Design the outer floor sheet of a foamed freezer cabinet, 2,000 a year; its sides rest on a machine base's ledges, under up to 275 kg of racks. It fills the 985 mm between the side walls' turned-in edges, 736.5 mm deep, with a plastic frame bonded to the front from 7 mm up and a back sheet behind. From the front edge's middle, right positive, M6 bolts come from below at ±474 mm, 82.5 and 602.5 mm back, and an M6 probe at -60 mm, 677.5 mm back; grommets for 12 mm holes sit at 40 and 130 mm, 49.5 mm back, and at -290, -180, 20, 180 and 330 mm, 677.5 mm back; a drip strip takes 4.2 mm tapping screws at 0 and ±400 mm, 27.5 mm back; a 920 mm wide vacuum panel lies on top, 63.5 to 663.5 mm back.

This floor ties the cabinet to its base and lets pipes and probes through. It is 1 mm steel DC01, laser-cut, bent and powder-coated. The base's ledges run under its two sides, so the racks' weight presses on them and does not hang on the bolts.

Front and rear edges turn up 20 mm. The front one gives the frame 13 mm to bond to, and the rear one backs the back sheet. The two ends stay flat, because they are butt-welded to the side walls.

Five 8.7 mm holes take M6 clinch nuts, four for the bolts and one for the probe. An M6 thread has a pitch of 1 mm, so the sheet itself would hold only one turn, and a loose nut could not be reached once the foam is in.

Seven 12 mm holes take the grommets and three 3.2 mm holes the drip strip's screws. Every hole lies outside the vacuum panel, which would fail if pierced.

The part in FreeCAD (millimetres):

```python
"""Shell bottom.

The origin is the middle of the underside, with the front edge at y = -368.25 and the lips pointing up.
The places below are the cabinet's, in which the front edge lies at y = 2.5 and the underside at z = 425.
"""

import FreeCAD as App
import Part
from FreeCAD import Vector

WIDTH = 1025
DEPTH = 740
SILL = 425
SKIN = 1
LIP = 20
FRAME_T = 2.5
SHELL_D = DEPTH - SKIN - FRAME_T
SHELL_Y = FRAME_T + SHELL_D / 2
BOTTOM_AT = Vector(0, SHELL_Y, SILL)
PROBE_X = 330
BASE_Y = 15
BASE_D = 720
BASE_T = 2
BASE_MID = BASE_Y + BASE_D / 2
CABINET_BOLTS = [Vector(s * 474, BASE_MID + y, SILL - BASE_T) for s in (-1, 1) for y in (-290, 230)]
DRIP_SCREWS = [Vector(x, 30, SILL - SKIN) for x in (-400, 0, 400)]
ROW_Y = 84
ROW_PITCH = 32
ROWS = [ROW_Y + k * ROW_PITCH for k in (1, 0, -1)]  # tube rows of the condenser in the base; the last is the front one, and the two front pipes rise in line with it
TAIL_Y = 680
LOOP_Y = ROWS[-1]
LOOP_IN = 40
LOOP_OUT = 130
FEED_X = -290
HIGH_X = -180
GAS_X = 20
LOW_X = 180
TAILS = [(x, LOOP_Y) for x in (LOOP_IN, LOOP_OUT)] + [(x, TAIL_Y) for x in (FEED_X, GAS_X, HIGH_X, LOW_X)]
PROBE_DROP = (PROBE_X, TAIL_Y)
EXCHANGER_X = -60
WELL_AT = Vector(EXCHANGER_X, TAIL_Y, SILL)


def drill(shape, own, places, d, reach=8):
    """Holes under fasteners that are placed in the product, in a piece that stands at own."""
    return shape.cut([Part.makeCylinder(d / 2, 2 * reach, place - own - Vector(0, 0, reach)) for place in places])


def tray(width, height, t, wall):
    """Sheet on z = 0 with walls of this height at +y and -y, at a radius of t."""
    x, y = -width / 2, height / 2
    corners = [
        (-y, 0), (y, 0), (y, wall), (y - t, wall),
        (y - t, t), (t - y, t), (t - y, wall), (-y, wall),
    ]
    profile = Part.makePolygon([Vector(x, *c) for c in corners + corners[:1]])
    sheet = Part.Face(profile).extrude(Vector(width, 0, 0))
    for z, radius in ((0, 2 * t), (t, t)):
        bends = [e for e in sheet.Edges if e.BoundBox.XLength > width / 2 and abs(e.CenterOfMass.z - z) < 1e-4]
        sheet = sheet.makeFillet(radius, bends)
    return sheet


def make_shell_top():
    return tray(WIDTH - 2 * LIP, SHELL_D, SKIN, LIP)


p = make_shell_top()
p = drill(p, BOTTOM_AT, CABINET_BOLTS + [WELL_AT], 8.7)
p = drill(p, BOTTOM_AT, DRIP_SCREWS, 3.2)
p = drill(p, BOTTOM_AT, [Vector(x, y, SILL) for x, y in TAILS + [PROBE_DROP]], 12)

result = p
Part.show(result)
```
